Four small cameras look out from a robot that works in rain and dust. This part is the middle of each camera's case. Lengths run forward from its rear face.

- Camera module: a round flange of 45.9 mm, from 42 to 52 mm, bonded in; behind that it is 30 mm across. It gives off 3 W.
- Front bezel: a bore of 52.1 mm, whose rear rim stops at 52 mm; it is bonded on. The window inside it lies at 59 mm.
- Rear cap: a plug of 45.9 mm that enters 5 mm and is bonded.
- Mount: two M4 screws from below, at 14 and 36 mm. The saddle between will be shaped to this part's outside.
- The complete camera weighs about 0.3 kg and sees jolts of 5 g.
- 200 a year.

Everything that meets this case is round, so it is turned from 6061 tube, which also leads the module's 3 W to the outside air. A printed case would hold the heat in.

The 46 mm bore runs straight through and leaves 0.1 mm on the diameter for glue round the module and the rear plug. The outside is 58 mm. That makes a 6 mm wall, enough for one and a half diameters of M4 thread, so no boss is needed and the lathe does nearly all the work. The two holes go right through the wall; thread locker on the screws must seal them. Behind its flange the module is 8 mm clear of the bore, so a screw that stands through does no harm.

At the front the outside steps down to 52 mm for the last 7 mm. The bezel slides over this nose, stops at the step, and sheds water over the joint. Here too 0.1 mm on the diameter is left for glue, which holds the bezel and seals the joint.

CAD program (build123d, mm):

```python
"""Camera body. It looks along +z and stands on -y; its rear face lies at z = -64."""

import math
from build123d import *

CAMERA_D, CAMERA_SCREWS, CAMERA_RISE = 58, (-28, -50), 50
DOWN = (Align.CENTER, Align.CENTER, Align.MAX)
PX = (1, 0, 0)
PY = (0, 1, 0)
NY = (0, -1, 0)
PZ = (0, 0, 1)


def sin(degrees):
    return math.sin(math.radians(degrees))


def cos(degrees):
    return math.cos(math.radians(degrees))


def at(point, z=PZ, x=None):
    """A place whose z points the given way."""
    return Location(Plane(origin=point, z_dir=z, x_dir=x or (PY if abs(z[0]) > 0.9 else PX if z[0] == 0 else None)))


def on(frame, places, lift=0):
    """The places, carried by a frame and lifted along their own z."""
    return [frame * p * Pos(0, 0, lift) for p in places]


def holes(d, depth, places):
    with Locations(*places):
        Cylinder(d / 2, depth, align=DOWN, mode=Mode.SUBTRACT)


def outline(points, plane=Plane.XY):
    """A sketch through corners (u, v); a third number rounds the corner, or chamfers it if negative."""
    edges, ends = [], []
    for k, p in enumerate(points):
        here, before, after = (Vector(*q[:2]) for q in (p, points[k - 1], points[(k + 1) % len(points)]))
        size, a, b = (p[2] if len(p) > 2 else 0), (before - here).normalized(), (after - here).normalized()
        half = a.get_angle(b) / 2
        leg = size * cos(half) / sin(half) if size > 0 else -size
        ends.append((here + a * leg, here + b * leg))
        if size > 0:
            edges.append(Edge.make_three_point_arc(ends[-1][0], here + (a + b).normalized() * (size / sin(half) - size), ends[-1][1]))
        elif size < 0:
            edges.append(Edge.make_line(*ends[-1]))
    edges += [Edge.make_line(p[1], q[0]) for p, q in zip(ends, ends[1:] + ends[:1]) if (p[1] - q[0]).length > 1e-6]
    face = Face(Wire(edges))
    return Location(plane) * (face if face.normal_at().Z > 0 else -face)


def turn(profile, place=Pos(), mode=Mode.ADD):
    """Revolves a profile of (diameter, z) about the z of a place."""
    revolve(place * outline([(p[0] / 2, *p[1:]) for p in profile], Plane.XZ), Axis(place.position, Plane(place).z_dir), mode=mode)


CAMERA_FEET = [at((0, -CAMERA_RISE, z), NY) for z in CAMERA_SCREWS]
CAMERA_BODY = [(46, -64, -0.5), (CAMERA_D, -64, -0.5), (CAMERA_D, -12), (52, -12), (52, -5, -0.5), (46, -5, -0.5)]

with BuildPart() as body:
    turn(CAMERA_BODY)
    holes(4, 8, on(Pos(), CAMERA_FEET, CAMERA_D / 2 - CAMERA_RISE))

result = body.part
```
